This is the fixed part of a small outrunner motor, 2,000 a year. Its datum is the face on the quadcopter's arm, with z upward on the motor axis.

- Four M3 screws come up from below on a 16 mm circle, at 45° to the arm, and project 3 mm above the datum.
- Two ball bearings, 4 × 9 × 4 mm, sit at z = 2 to 6 and 9 to 13.
- A wound stator with an 11 mm bore is bonded on, its iron from z = 5.6 to 11.6. The windings hang down to z = 4 and start 6.4 mm from the axis.
- Three 1.8 mm leads leave side by side along the arm.
- The rotor pulls up with 12 N through the lower bearing. The stator reacts 0.155 N·m.

Air must reach the windings, and dust will too.

Both bearing seats and the stator's seat must share one axis, so the tube is turned, and the legs are then milled. Aluminium 7075-T6 suits walls this thin; it is anodised.

The bearings press into 8.99 mm seats, either side of a 3 mm land bored to 7.9 mm. Upward thrust pushes the lower bearing against that land, so the press fit does not carry it. The tube is 10.96 mm outside, which leaves a film of glue under the stator and a wall of about 1 mm. A 12 mm shoulder sets the stator's height and stays inside the windings.

Four legs 3.5 mm thick pass 0.5 mm under the windings and give the screws 3 mm of thread. The motor's torque puts only 0.155 / (4 × 0.008) = 5 N on each screw. The hollows between the legs let air in, and one of them lets the leads out along the arm.

CAD program (CadQuery, mm):

```python
"""Motor base."""

from math import cos, radians, sin, sqrt
import cadquery as cq

MOUNT_CIRCLE = 16
LEG_W, LEG_T, SHOULDER_D, TUBE_D, TUBE_TOP = 5.5, 3.5, 12, 11, 13
BEARING_D = 9
BEARING_W = 4
BEARING_Z, BEARING_LAND_D, BEARING_PRESS = (2, TUBE_TOP - BEARING_W), 7.9, 0.01
STATOR_Z = 5.6
GLUE_GAP = 0.04
LEAD_IN = 0.3


def section(points):
    """A round piece, from its half section's points (radius, height)."""
    return cq.Workplane("XZ").polyline(points).close().revolve(360, (0, 0, 0), (0, 1, 0))


MOTOR_HOLES = [(MOUNT_CIRCLE / 2 * cos(radians(a)), MOUNT_CIRCLE / 2 * sin(radians(a))) for a in (45, 135, 225, 315)]


def base_outline():
    """Four round-ended legs, with hollows between them that run out at the screws."""
    r, half = MOUNT_CIRCLE / 2, LEG_W / 2

    def at(angle, out, side=0):
        """The point this far out along a direction, and this far to its left."""
        c, s = cos(radians(angle)), sin(radians(angle))
        return (out * c - side * s, out * s + side * c)

    outline = cq.Workplane("XY").moveTo(*at(45, r, -half))
    for a in (45, 135, 225, 315):
        outline = (
            outline
            .threePointArc(at(a, r + half), at(a, r, half))
            .threePointArc(at(a + 45, r * sqrt(2) - (r - half)), at(a + 90, r, -half))
        )
    return outline.close()


seat, land, tube = (BEARING_D - BEARING_PRESS) / 2, BEARING_LAND_D / 2, (TUBE_D - GLUE_GAP) / 2
base = (
    base_outline().extrude(LEG_T)
    .union(section([(0, LEG_T), (SHOULDER_D / 2, LEG_T), (SHOULDER_D / 2, STATOR_Z), (tube, STATOR_Z),
                    (tube, TUBE_TOP - LEAD_IN), (tube - LEAD_IN, TUBE_TOP), (0, TUBE_TOP)]))
    .cut(section([(0, 0), (seat + LEAD_IN, 0), (seat, LEAD_IN), (seat, BEARING_Z[0] + BEARING_W), (land, BEARING_Z[0] + BEARING_W),
                  (land, BEARING_Z[1]), (seat, BEARING_Z[1]), (seat, TUBE_TOP - LEAD_IN), (seat + LEAD_IN, TUBE_TOP), (0, TUBE_TOP)]))
    .cut(cq.Workplane("XY").pushPoints(MOTOR_HOLES).circle(3 / 2).extrude(LEG_T))
)

result = base
```
